Please design the floor of a small sample cell for a spectrophotometer. It closes the bottom of an upright liquid slot and sets the slot's width.

Take the centre of the cell's underside as the datum, z up. Two flat quartz glass bars stand with their inner faces at x = ±2 mm, and two quartz glass plates have their inner faces at y = ±5 mm. All four start at z = 0 and run up past your piece, and all must be joined to it liquid-tight. The lowest light beam has its lower edge at z = 6 mm; stay below z = 5. Liquid under the beam is wasted sample, so keep it small.

The cell stands on this end. It sees acetone, bleach and acids, and an autoclave at 121 °C. We need 3,000 a year.

The neighbours fix the plan at 4 x 10 mm; the thickness is free. I make it 2.5 mm. The floor then lies 3.5 mm under the beam's lower edge, and it saves 4 × 10 × 2.5 = 100 µL compared with a slot that reaches the underside. It also gives each bar a joint face of 10 × 2.5 = 25 mm².

The material is quartz glass like the neighbours, so that heating doesn't strain the joints. These are fused with glass powder, since adhesive would have to survive both acetone and the autoclave.

The piece is a plain block because it can then be made as a long strip: lapped to the 4 mm that sets the slot, polished on top where the sample lies, and cut to length. The ends and foot keep some stock and are finished flush with the bars after firing. For that reason no edge is broken here.

The model, in CadQuery:

```python
"""Base. Polished floor of the slot. It lies between the side walls and sets the slot's width."""

import cadquery as cq

LIGHT_PATH = 10
SLOT_W = 4
BASE_T = 2.5

base = cq.Workplane("XY").box(SLOT_W, LIGHT_PATH, BASE_T, centered=(True, True, False))

result = base
```
